A drone's video chip gives off 2 W and has no fan. This part carries the heat to a grille in the belly, where still air must take it away with a rise of no more than 50 K.

Datum: the centre of a downward camera lens; x across, y toward the tail, in mm.

- The chip's soft thermal pad, 9 x 12, presses on the top face at (-10.8, 0.4).
- The lens's barrel, 6 in diameter, reaches down through the part at (0, 0) and must not touch it.
- Two locating pegs, 1.8 in diameter, stand at (0, -8) and (0, 35.5).
- The grille's slots lie within x ±18.3, y 7.5 to 92.5.
- Room: x ±20.4, y -12.8 to 95.4, and 1.1 in height between hull and belly cover.
- Dry outdoor use. 50,000 a year.

The heat enters at one end and has to leave over the whole grille, so the part is a flat plate that backs every slot: 39 x 105.5 mm, with 3 mm corners.

Conduction along the plate settles the material. With 2 W leaving evenly over 94 mm, a 39 x 1 mm section of nearly pure aluminium (about 225 W/mK) drops 2 x 0.094 / (2 x 225 x 39e-6) = 11 K from chip to far end. A common aluminium-magnesium alloy at about 138 W/mK would drop 17 K and leave the far slots with less heat to shed. The total rise settles the finish and the thickness. The underside is 0.0041 m² facing down. Bare aluminium would shed about 6 W/m²K from it to still air: 2 / (6 x 0.0041) = 81 K on average and, in a 0.61 mm plate, 12 K more at the chip. That is about 93 K, or 43 K over the limit, not counting what leaks into the hull. So the underside is matt black, which doubles the shedding to about 12 W/m²K, or 41 K on average. At 0.61 mm the chip's 12 K would still make that 53 K, so the plate is 1 mm thick: 7 K more at the chip, 48 K in all, which is still to be tested. The front edge lies at y -11, to keep 2 mm of metal beyond the peg hole.

The plate weighs 11 g, where 0.61 mm would weigh under 7 g. It leaves 0.1 mm of the height free, so the belly cover's designer is asked to bring the ribs under it down from 0.49 to 0.1 mm.

A compound die pierces and blanks it in one stroke, so outline and holes keep their places. The lens hole is 6.6 mm. The peg holes are 2 mm, which leaves 0.2 mm of play on the pegs. There are no bends. The blanked plate is etched and anodised matt black all over; the layer is about 0.01 mm, too thin to matter to the pegs' play or to the heat from the pad.

The part in CadQuery (millimetres):

```python
"""Heat spreader. The origin lies in its underside, 30 mm tailward of the lens's centre, which is at (0, -30) here."""

import cadquery as cq

# Anodised matt black: bare aluminium would shed only half the heat
SPREADER_HALF, SPREADER_Y, SPREADER_T, SPREADER_PEGS = 19.5, (-41, 64.5), 1.0, [(0, -38), (0, 5.5)]
FLOW_Y = -30
FLOW_LENS = 6

board = (
    cq.Workplane("XY", origin=(0, SPREADER_Y[0], 0))
    .box(2 * SPREADER_HALF, SPREADER_Y[1] - SPREADER_Y[0], SPREADER_T, centered=(True, False, False))
    .edges("|Z")
    .fillet(3)
    .faces(">Z")
    .workplane(origin=(0, 0, 0))
    .pushPoints([(0, FLOW_Y)])
    .hole(FLOW_LENS + 0.6)
    .faces(">Z")
    .workplane(origin=(0, 0, 0))
    .pushPoints(SPREADER_PEGS)
    .hole(2)
)

result = board
```
